Helpers walking beside a stretcher trailer need something to hold, and sometimes they lift the trailer by it. There is one handle on each side, so 240 a year.

It is welded to two steel eyes, 20 mm square, which are bolted to the outside of the frame's side rail. The eyes' bolts are 408 mm apart. Taking the first bolt's axis as datum, the eyes end 16 mm up, and the rail's top is at 15 mm. The eyes' middle lies 10 mm out from the rail's side. When the trailer folds, a tyre passes 29 mm out from that side. Casualty and trailer weigh 155 kg, and two people may take all of it, which is 760 N on each handle. Hands will be gloved, wet and muddy.

A bent tube gives a round grip and two legs in one piece, with no joint near the hand. I use 20 mm tube with a 1.5 mm wall in S235, which welds to the eyes.

As the worst case I take the grip as a loose beam with all 760 N in the middle: 760 × 408 / 4 = 77.5 Nm. The tube's section modulus is 375 mm³, so it bears 207 MPa, under the yield of 235. The legs and the width of a hand bring that down.

The tube is as wide as the eyes, so it stays 9 mm inside the passing tyre. The grip's middle line is 102 mm above the bolts. That leaves 77 mm between tube and rail top, enough for a gloved fist. The bends have a radius of 45 mm, just over twice the diameter, and leave 318 mm of straight grip, wide enough for two hands.

The model, in FreeCAD:

```python
"""Handle."""

import math

import FreeCAD as App
import Part
from FreeCAD import Vector

HANDLE_D, HANDLE_WALL, HANDLE_R, HANDLE_X, HANDLE_H = 20, 1.5, 45, (-1449, -1041), 102
EYE_L = 32
HANDLE_L = HANDLE_X[1] - HANDLE_X[0]

z_bend = HANDLE_H - HANDLE_R
d_mid = HANDLE_R * (1 - math.sqrt(0.5))

p1 = Vector(0, 0, EYE_L / 2)
p2 = Vector(0, 0, z_bend)
p3 = Vector(HANDLE_R, 0, HANDLE_H)
p4 = Vector(HANDLE_L - HANDLE_R, 0, HANDLE_H)
p5 = Vector(HANDLE_L, 0, z_bend)
p6 = Vector(HANDLE_L, 0, EYE_L / 2)

path = Part.Wire([
    Part.LineSegment(p1, p2).toShape(),
    Part.Arc(p2, Vector(d_mid, 0, HANDLE_H - d_mid), p3).toShape(),
    Part.LineSegment(p3, p4).toShape(),
    Part.Arc(p4, Vector(HANDLE_L - d_mid, 0, HANDLE_H - d_mid), p5).toShape(),
    Part.LineSegment(p5, p6).toShape(),
])


def sweep_circle(radius):
    profile = Part.Wire([Part.makeCircle(radius, p1)])
    return path.makePipeShell([profile], True, False)


result = sweep_circle(HANDLE_D / 2).cut(sweep_circle(HANDLE_D / 2 - HANDLE_WALL))
Part.show(result)
```
